Two plug-in rectifiers, each 106 wide, 41 high and 270 deep, with long edges rebated 10 wide and 3 deep, sit side by side in a power shelf with their centrelines 111.6 apart. Design the wall between them. It guides both over their full depth and ties the 1 mm steel floor to the 1 mm cover, 41.6 mm apart, at the shelf's open front; a hand leaning on the cover may press with 200 N. At the mouth, floor and cover each carry a pressed key, centred on the wall, 14 wide, 2.5 high and 10 deep. The right-hand rectifier's spring latch needs an opening 6 long and 12 high, centred 15 mm behind the front and at mid-height. 3,000 are needed a year.

Between the rectifiers there is 111.6 − 106 = 5.6 mm, and in height only 0.6 mm of play outside the rebates. A foot with a screw collar would nearly fill a rebate, so the wall takes its screws within its own thickness.

I extrude it in 6063-T6, 5 mm wide, with a solid flange 10 high at top and bottom. Each flange is drilled and tapped M3 at three places, which leaves 1 mm of metal beside the thread. Between the flanges a 2 mm web steps from one face to the other, so each rectifier has a flush surface to run on. Under 200 N the 1.5 mm offset of the web gives 300 Nmm; spread over 100 mm of length that is under 6 MPa, with the direct compression.

The bar is sawn to 270 mm. Its nose is milled back 12 mm and 2.8 mm deep at both edges to clear the keys, and a 6 × 12 window is milled through for the latch. It is then tumbled and powder-coated.

The model, in OpenSCAD:

```openscad
// Bay partition.

$fn = 96;

T = 1;  // sheet of floor and cover; z = 0 is the floor's underside
HEIGHT = 43.6;
MID = HEIGHT / 2;
ROOF = HEIGHT - T;
BAY_DEPTH = 270;
SPAR_W = 5;
KEY_H = 2.5;
KEY_L = 10;
LATCH_Y = 15;
LATCH_L = 6;
LATCH_H = 12;
SPAR_WEB = 2;
SPAR_FLANGE = 10;
SPAR_DRILL = 8;
SPAR_TAP = 6.5;
SPAR_CORNER = 2;
SPAR_HOLES = [28, 137, 250];
KEY_NOTCH = [KEY_L + SPAR_CORNER, KEY_H + 0.3];
eps = 0.01;

// A cutter across the spar, with rounded corners.
module patch(y, z, length, height) {
    translate([0, y, z])
        rotate([90, 0, 90])
            linear_extrude(2 * SPAR_W, center = true)
                offset(r = SPAR_CORNER)
                    square([length - 2 * SPAR_CORNER, height - 2 * SPAR_CORNER], center = true);
}

// A row of tapped holes, going up from z = 0.
module spar_holes() {
    for (y = SPAR_HOLES)
        translate([0, y, -eps]) {
            cylinder(d = 2.5, h = SPAR_DRILL + eps);
            cylinder(d = 3, h = SPAR_TAP + eps);
        }
}

// Two tapped flanges, and a web that steps from one side to the other.
module spar() {
    side = SPAR_W / 2;
    web = side - SPAR_WEB;
    difference() {
        translate([0, BAY_DEPTH, 0])
            rotate([90, 0, 0])
                linear_extrude(BAY_DEPTH)
                    polygon([
                        [-side, T],
                        [side, T],
                        [side, MID + SPAR_WEB / 2],
                        [-web, MID + SPAR_WEB / 2],
                        [-web, ROOF - SPAR_FLANGE],
                        [side, ROOF - SPAR_FLANGE],
                        [side, ROOF],
                        [-side, ROOF],
                        [-side, MID - SPAR_WEB / 2],
                        [web, MID - SPAR_WEB / 2],
                        [web, T + SPAR_FLANGE],
                        [-side, T + SPAR_FLANGE],
                    ]);
        translate([0, 0, T])
            spar_holes();
        translate([0, 0, ROOF])
            mirror([0, 0, 1])
                spar_holes();
    }
}

difference() {
    spar();
    for (z = [T, ROOF])
        patch(0, z, 2 * KEY_NOTCH[0], 2 * KEY_NOTCH[1]);
    patch(LATCH_Y, MID, LATCH_L, LATCH_H);
}
```
